- Houses the hinge and gears of a toy car's left ball-sweeping arm.
- Datum: hinge axis; x rearward, y outboard, z from the floor.
- Side rail: face at y 12, with ST2.2 screws through it at x 21.8, z 27 and 36.5.
- Arm journal: 7.6 mm, z 38.8 to 41.3.
- Gears, module 0.5: 36 teeth on the hinge, z 30.8 to 34.8, rising 0.6 when its clutch skips; 14 teeth at (11.8, 4.2), up to z 39.3, on a 2 mm pin to z 42.5; an 8.7 mm pinion at (18, 0), below the motor's face at z 47.
- Lid: underside from z 21.5, screw at (12.4, -6.2).
- Motor housing: foot 6 x 4.6 mm at (17.6, 8.2), end at z 40, screw at (17.2, 8.1).
- Room: wheel gearbox from x 25; moving barrel inboard of y -15; the arm's blade sweeps round the front, 12.8 mm from the hinge between z 27.6 and 41.3, and above that over the roof, right in to the hinge.
- Arm torque up to 0.09 N m; greased, indoors.
- 30,000 a year.

The hinge gear and the idler go in from below, so this is an ABS box open at its lower rim, with 1.5 mm walls and a roof at z 41. One core forms the inside, and a slide forms the two side screw holes.

The arm's bearing is a sleeve that hangs from the roof. It starts at z 35.6, which leaves 0.2 mm above the hinge gear when that has risen. Its bore gives the journal about 0.2 mm of play.

The pinion comes down from above on its motor, so an 11.4 mm column with a 9.2 mm bore stands on the roof. Most of its top is cut down to z 44.6, and the motor stands on the part that is left at z 47. A lobe beside it takes the idler pin's upper end.

The housing's foot sits in a pocket 1 mm deep, with a screw hole from below. Behind the rail's face the wall is thickened, so the screws find about 7 mm of plastic.

The model, in CadQuery:

```python
"""Left bracket, about the hinge axis, z from the floor. It is drawn with y outboard and mirrored at the end, so the finished solid's outboard side is -y."""

import math
import cadquery as cq

LEFT = -1
RIB_DRAFT = 0.6
WALL = 1.5
PLAY = 0.2  # of moulded running fits, on the diameter
SMALL_PILOT = 1.75
SMALL_CLEAR = 2.4
SMALL_BOSS = 4.4
PIN = 2  # the idler's ISO 2338 pin
MODULE = 0.5
SHIFT = 0.3
DOG_H = 0.6
BOX_PIN_L = 16
BRACKET_R, BRACKET_REAR, BRACKET_IN, BRACKET_Z = 12, 24.8, 8.6, (21.5, 41)
COLUMN_X, COLUMN_D, COLUMN_BORE, COLUMN_TOP, COLUMN_LOBE, BRACKET_PEG, LID_SCREW = 18, 11.4, 9.2, 44.6, 5.6, (6.4, -3.4), (12.4, -6.2)
BRACKET_SCREW_X, BRACKET_SCREWS, LID_LEDGES = 21.8, (27, 36.5), (120, 240)
ARM_TEETH, IDLER_TEETH, ARM_PINION_TEETH, ARM_MOTOR_Z = 36, 14, 15, 47
ARM_GEAR_Z = (30.8, 34.8)
IDLER_PIN_Z = 26.5
JOURNAL_D = 7.6
IDLER_R, IDLER_STEP = MODULE * (ARM_TEETH + IDLER_TEETH) / 2, MODULE * ((IDLER_TEETH + ARM_PINION_TEETH) / 2 + 2 * SHIFT)  # from the hinge, and from the motor
IDLER_AT = math.degrees(math.acos((IDLER_R ** 2 + COLUMN_X ** 2 - IDLER_STEP ** 2) / (2 * IDLER_R * COLUMN_X)))
POD_SCREW = (17.2, 8.1)
POD_FOOT = (14.6, 20.6, 5.9, 10.5)
POD_FOOT_SEAT = 1


def tan(degrees):
    return math.tan(math.radians(degrees))


def polar(r, degrees):
    return r * math.cos(math.radians(degrees)), r * math.sin(math.radians(degrees))


def boss(place, z0, z1, d, draft=RIB_DRAFT):
    """A round boss of diameter d at z0, which narrows toward z1."""
    h = abs(z1 - z0)
    foot, direction = cq.Vector(*place, z0), cq.Vector(0, 0, z1 - z0)
    if draft:
        return cq.Solid.makeCone(d / 2, d / 2 - h * tan(draft), h, foot, direction)
    return cq.Solid.makeCylinder(d / 2, h, foot, direction)


def hole(place, z0, z1, d):
    return boss(place, z0, z1, d, 0)


def pilot(place, z0, z1, d):
    """Tapered hole for a tapping screw, which enters at z0."""
    return boss(place, z0, z1, d + 0.1)


def drafted(sketch, z0, z1, draft=RIB_DRAFT):
    """The sketch, true to size at z0, narrowing toward z1."""
    body = sketch.extrude(abs(z1 - z0), taper=draft)
    if z1 < z0:
        body = body.mirror("XY")
    return body.translate((0, 0, z0))


def oblong(x0, x1, y0, y1, radius=0):
    corners = [cq.Vector(x0, y0), cq.Vector(x1, y0), cq.Vector(x1, y1), cq.Vector(x0, y1)]
    wire = cq.Wire.makePolygon(corners, close=True)
    if radius:
        wire = wire.fillet2D(radius, wire.Vertices())
    return cq.Workplane("XY").add(wire).toPending()


def rib(x0, x1, y0, y1, root, tip):
    """A rib of that size at its tip, thicker toward the root."""
    g = abs(root - tip) * tan(RIB_DRAFT)
    return drafted(oblong(x0 - g, x1 + g, y0 - g, y1 + g), root, tip)


O = (0, 0)


def bracket_outline(inset=0):
    """The round front, with a flat side and a leaning side tangent to it."""
    corner = WALL + 0.5
    r, rear, round_r = BRACKET_R - inset, BRACKET_REAR - inset, corner - inset
    lean = math.degrees(
        math.atan2(-BRACKET_IN, BRACKET_REAR)
        - math.acos(BRACKET_R / math.hypot(BRACKET_REAR, BRACKET_IN))
    )
    ux, uy = polar(1, lean)
    # centres of the rear corners' rounds
    cx = BRACKET_REAR - corner
    cy_in = (BRACKET_R - corner - cx * ux) / uy
    cy_out = BRACKET_R - corner
    mid_in, mid_out = polar(round_r, lean / 2), polar(round_r, 45)
    return (
        cq.Workplane("XY")
        .moveTo(r * ux, r * uy)
        .lineTo(cx + round_r * ux, cy_in + round_r * uy)
        .threePointArc((cx + mid_in[0], cy_in + mid_in[1]), (rear, cy_in))
        .lineTo(rear, cy_out)
        .threePointArc((cx + mid_out[0], cy_out + mid_out[1]), (cx, r))
        .lineTo(0, r)
        .threePointArc((-r, 0), (r * ux, r * uy))
        .close()
    )


COLUMN, IDLER = (COLUMN_X, 0), polar(IDLER_R, IDLER_AT)
LID_TOP = BRACKET_Z[0] + WALL
POD_SCREW_Z = ARM_MOTOR_Z - 9.5


def pod_foot(play=0):
    x0, x1, y0, y1 = POD_FOOT
    return oblong(x0 - play, x1 + play, y0 - play, y1 + play, 0.8)


side = LEFT

low, top = BRACKET_Z
roof = top - WALL
part = drafted(bracket_outline(), low, top).faces(">Z").edges().fillet(0.6)
part = (
    part.union(boss(COLUMN, top, ARM_MOTOR_Z, COLUMN_D))
    .cut(drafted(oblong(0, COLUMN_X + COLUMN_D / 4, -COLUMN_D, COLUMN_D), COLUMN_TOP, ARM_MOTOR_Z, 0))  # the motor stands on what is left
    .union(boss(IDLER, top, COLUMN_TOP, COLUMN_LOBE))
    .union(boss((BRACKET_PEG[0], side * BRACKET_PEG[1]), top, top + 3.4, 3))
    .cut(drafted(bracket_outline(WALL), low, roof))
)

# the arm's bearing, the screws' bosses and the lid's ledges
sleeve = ARM_GEAR_Z[1] + DOG_H + PLAY
part = (
    part.union(boss(O, roof, sleeve, JOURNAL_D + 2 * WALL))
    .cut(boss(O, sleeve, top, JOURNAL_D + 1.5 * PLAY))
    .union(boss(LID_SCREW, roof, LID_TOP, SMALL_BOSS + 2))
    .cut(pilot(LID_SCREW, LID_TOP, LID_TOP + 12, SMALL_PILOT))
    .union(rib(BRACKET_SCREW_X - SMALL_BOSS / 2, BRACKET_REAR - 0.9, 4.8, BRACKET_R - 0.9, roof, LID_TOP))
)
bracket_screws = (
    cq.Workplane("ZX", origin=(0, 4, 0))
    .pushPoints([(z, BRACKET_SCREW_X) for z in BRACKET_SCREWS])
    .circle(SMALL_PILOT / 2)
    .extrude(BRACKET_R - 4)
)
part = part.cut(bracket_screws)
for angle in LID_LEDGES:
    ledge = drafted(oblong(BRACKET_R - WALL - 0.9, BRACKET_R - 0.8, -0.8, 0.8), roof, LID_TOP)
    part = part.union(ledge.rotate((0, 0, 0), (0, 0, 1), angle))

part = (
    part.union(drafted(pod_foot(0.5), roof, POD_SCREW_Z))
    .cut(boss(IDLER, POD_SCREW_Z, roof, MODULE * (IDLER_TEETH + 4)))
    .cut(drafted(pod_foot(0.03), top, top - POD_FOOT_SEAT, 0))
    .cut(hole(POD_SCREW, POD_SCREW_Z, top, SMALL_CLEAR))
    .cut(boss(COLUMN, COLUMN_TOP, roof, COLUMN_BORE, -RIB_DRAFT))
    .cut(hole(COLUMN, COLUMN_TOP, ARM_MOTOR_Z, COLUMN_BORE))
    .cut(hole(IDLER, roof, IDLER_PIN_Z + BOX_PIN_L + 0.2, PIN + 0.05))
)

result = part.mirror("XZ")
```
